- Passes torque from a pinion to a wheel's gear, so that the motor can sit clear of the wheel.
- Datum: the face of the carrying plate, on the idler's axis.
- Pinion: 22 teeth, axis 45 mm to one side. Wheel gear: 38 teeth, axis 57 mm to the other. Both are module 1.5 with 20° pressure angle, and their teeth run from 0.5 to 8.5 mm above the plate.
- It turns on a needle cage, 25 x 29 x 10 mm, with no separate outer ring.
- A 34 mm head on the fixed pin stops it at 10.7 mm.
- Tooth force up to 1.5 kN, peak 2.6 kN, on both sides at once.
- Slow running in grease, both ways. Make 4,000 a year.

Both centre distances fix 38 teeth. An idler's teeth are loaded on one flank by the pinion and on the other by the wheel gear, so their roots bend both ways each turn. With 8 mm of face width the rated bending is 1,455 / (8 × 1.5 × 0.38) = 319 MPa, which calls for case-hardened 16MnCr5.

Hardening also makes the bore a bearing race. It is ground to 29.02 mm after the heat treatment and takes the needles directly, which saves a pressed ring. Its mouth has a 0.3 mm chamfer to lead the cage in.

The cage is 10 mm wide and the teeth only 8, so a 38 mm hub adds the missing 2 mm of race. It faces the pin's head, away from the plate, and leaves 0.7 mm of end float in all. The hub is smaller than the 53 mm root circle, so the hob passes over it.

The part in FreeCAD (millimetres):

```python
"""Idler gear. Its ground bore is the needles' outer race.
z = 0 is the teeth's outer face, 8.5 mm above the plate, and Z points toward the plate"""

import math
import FreeCAD as App
import Part
from FreeCAD import Vector

MODULE = 1.5
GEAR_TEETH = 38
GEAR_W = 8
BACKLASH = 0.12
CAGE_D = 29
CAGE_W = 10
IDLER_HUB = (38, CAGE_W - GEAR_W)
HUB_ROOT = 0.8


def gear_section(teeth):
    """Involute teeth of 20 degrees, the first on +X."""
    pitch, angle = MODULE * teeth / 2, math.radians(20)
    base, tip, root = pitch * math.cos(angle), pitch + MODULE, pitch - 1.25 * MODULE
    involute = lambda r: math.tan(a := math.acos(min(base / r, 1))) - a
    half = lambda r: (math.pi * MODULE / 2 - BACKLASH) / (2 * pitch) + involute(pitch) - involute(r)
    start = max(base, root)
    radii = [start + (tip - start) * (k / 5) ** 1.5 for k in range(6)]
    at = lambda r, a: Vector(r * math.cos(a), r * math.sin(a), 0)
    edges = []
    for k in range(teeth):
        middle, step = 2 * math.pi * k / teeth, 2 * math.pi / teeth
        for side in (-1, 1):
            edges_of_side = []
            if start > root:
                edges_of_side.append(Part.LineSegment(at(root, middle + side * half(start)), at(start, middle + side * half(start))).toShape())
            flank = Part.BSplineCurve()
            flank.interpolate([at(r, middle + side * half(r)) for r in radii])
            edges_of_side.append(flank.toShape())
            if side < 0:
                edges += edges_of_side
                edges.append(Part.Arc(at(tip, middle - half(tip)), at(tip, middle), at(tip, middle + half(tip))).toShape())
            else:
                edges += reversed(edges_of_side)
        edges.append(Part.Arc(at(root, middle + half(start)), at(root, middle + step / 2), at(root, middle + step - half(start))).toShape())
    return Part.Face(Part.Wire(edges))


def gear_hub(d, length):
    """Hangs under z = 0, with a radius at its root."""
    wall = [
        Vector(d / 2 + HUB_ROOT, 0, 0),
        Vector(0, 0, 0),
        Vector(0, 0, -length),
        Vector(d / 2, 0, -length),
        Vector(d / 2, 0, -HUB_ROOT),
    ]
    bulge = HUB_ROOT * (1 - math.sqrt(0.5))
    arc = Part.Arc(wall[-1], Vector(d / 2 + bulge, 0, -bulge), wall[0])
    profile = Part.Wire(Part.makePolygon(wall).Edges + [arc.toShape()])
    return Part.Face(profile).revolve(Vector(0, 0, 0), Vector(0, 0, 1), 360)


IDLER_BORE, IDLER_MOUTH = CAGE_D + 0.02, 0.3  # G6

teeth = gear_section(GEAR_TEETH)
gear = teeth.extrude(Vector(0, 0, GEAR_W))
gear = gear.fuse(gear_hub(*IDLER_HUB)).removeSplitter()
gear = gear.cut(Part.makeCylinder(IDLER_BORE / 2, CAGE_W, Vector(0, 0, -IDLER_HUB[1])))
gear = gear.cut(Part.makeCone(IDLER_BORE / 2, IDLER_BORE / 2 + IDLER_MOUTH, IDLER_MOUTH, Vector(0, 0, GEAR_W - IDLER_MOUTH)))

result = gear.removeSplitter()
Part.show(result)
```
